Two of these carry each tine of an underwater rock grapple on its pivot pin, so twelve are needed a year. The plated pin measures 49.88 mm and should have about 0.12 mm of play; the tine's steel tube, 80 mm outside, has a 60 mm H7 seat 52 mm deep in each end, and from the tube's end face there are 4.4 mm to a thrust ring of 50 × 62 mm, 0.4 mm of them for end play. Each bearing takes up to 56 kN at a swing of 8° a second, in silty seawater, while grease is pumped into the space between the pair through the pin.

Slow swinging under high load, with grease and some silt, suits a plain bearing in phosphor bronze. At 50 mm long it sees 56,000 / (50 × 50) = 22 MPa.

I press it in, so the seat is turned to 60.09 mm for the 60 mm bore. The H7 seat leaves 0.06 to 0.09 mm of interference, and as the tube stretches a little, about three quarters of that reaches the bore, which closes by about 0.06 mm. So I turn the bore to 50.06 mm: it ends at about 50.0 mm and has the wanted 0.12 mm of play on the pin. A bore of 50.1 mm would end at about 50.04 mm and have 0.16 mm, 0.04 mm too much.

A 4 mm flange, 74 mm across, stands on the tube's end and leaves the 0.4 mm of end play. It covers the whole 62 mm thrust ring and keeps steel from rubbing on steel.

There is no grease groove. The grease starts between the two bushes and can only leave through their running gaps, so it pushes silt outward. Seat and bore are turned in one chucking to keep them concentric, and the leading end has a 1 mm chamfer for pressing.

The part in CadQuery (millimetres):

```python
"""Tine bush."""

import cadquery as cq

PRESS = 0.09
CLOSE_IN = 0.06  # added to the bore, which shrinks by about this much when the bush is pressed in
BUSH_FLANGE, BUSH_WALL, BUSH_L = 4, 5, 50
PIVOT_PIN = 50

size = PIVOT_PIN
play = 0

bore, seat, rim = size + play + CLOSE_IN, size + 2 * BUSH_WALL + PRESS, size + 24

result = (
    cq.Workplane("XZ")
    .polyline(
        [
            (bore / 2, BUSH_FLANGE - 1),
            (bore / 2 + 1, BUSH_FLANGE),
            (rim / 2 - 0.5, BUSH_FLANGE),
            (rim / 2, BUSH_FLANGE - 0.5),
            (rim / 2, 0),
            (seat / 2, 0),
            (seat / 2, -BUSH_L + 1),
            (seat / 2 - 1, -BUSH_L),
            (bore / 2 + 0.5, -BUSH_L),
            (bore / 2, -BUSH_L + 0.5),
        ]
    )
    .close()
    .revolve(360, (0, 0, 0), (0, 1, 0))
)
```
